Where each arm of a spraying drone enters the body, rain and mist can creep in between the tube and its 34 mm hole, and this part has to stop them. The tube is an octagon 35 mm across its flats with 4 mm corner radii, and is turned round to 33.9 mm up to 1 mm outside the wall; the wall is flat for 30 mm to each side of the tube's axis, 27 mm above it and 28 mm below, and leans back by 0.6° both upward and downward from the height of the axis. The next thing clamped on the tube starts 25 mm from the wall. It must go on by hand, from the tube's free end, and 6,000 are needed a year.

A stretched rubber ring seals without screws or glue, so I make a collar in EPDM, which stands rain and sunlight.

Its bore is the tube's octagon drawn at 34 mm across the flats. On the 35 mm tube it stretches by about 3%, enough to grip and still easy to push along by hand. The flat back lies against the wall and covers the edge of the hole. The wall's lean sets it back 0.2 mm at the top and bottom of the hole, so the collar is pushed on until its soft back touches there too. At 52 mm outside diameter, which the stretch takes to about 52.8 mm, it reaches 26.4 mm from the axis, 0.6 mm inside the wall's upper edge.

The collar is 14 mm long, so it sits square on the tube and leaves 11 mm to the next clamp. The outer rim slopes in over the last 2 mm. Thirty-six grooves, 2 mm wide, run along the outside from 2 mm above the back and are open at the front, so the part lifts straight out of a compression mould.

CAD program (CadQuery, mm):

```python
"""Root collar. Its back lies on z = 0, and the tube's axis is z, pointing away from the wall."""

import math
import cadquery as cq

TUBE_CORNER = 4
COLLAR_D, COLLAR_BORE, COLLAR_L, COLLAR_RIBS = 52, 34, 14, 36


def octagon(flats):
    radius = flats / 2 / math.cos(math.radians(22.5))
    angles = [math.radians(a + 22.5) for a in range(0, 360, 45)]
    return [(radius * math.cos(a), radius * math.sin(a)) for a in angles]


collar = (
    cq.Workplane("XZ")
    .polyline([(0, 0), (COLLAR_D / 2, 0), (COLLAR_D / 2 - 0.3, COLLAR_L - 2), (COLLAR_D / 2 - 2.5, COLLAR_L), (0, COLLAR_L)])
    .close()
    .revolve(360, (0, 0, 0), (0, 1, 0))
)

bore = (
    cq.Workplane("XY")
    .polyline(octagon(COLLAR_BORE))
    .close()
    .extrude(COLLAR_L)
    .edges("|Z")
    .fillet(TUBE_CORNER)
)

grooves = (
    cq.Workplane("XY", origin=(0, 0, 2))
    .polarArray(COLLAR_D / 2, 0, 360, COLLAR_RIBS)
    .rect(2.4, 2)
    .extrude(COLLAR_L)
)

result = collar.cut(bore).cut(grooves)
```
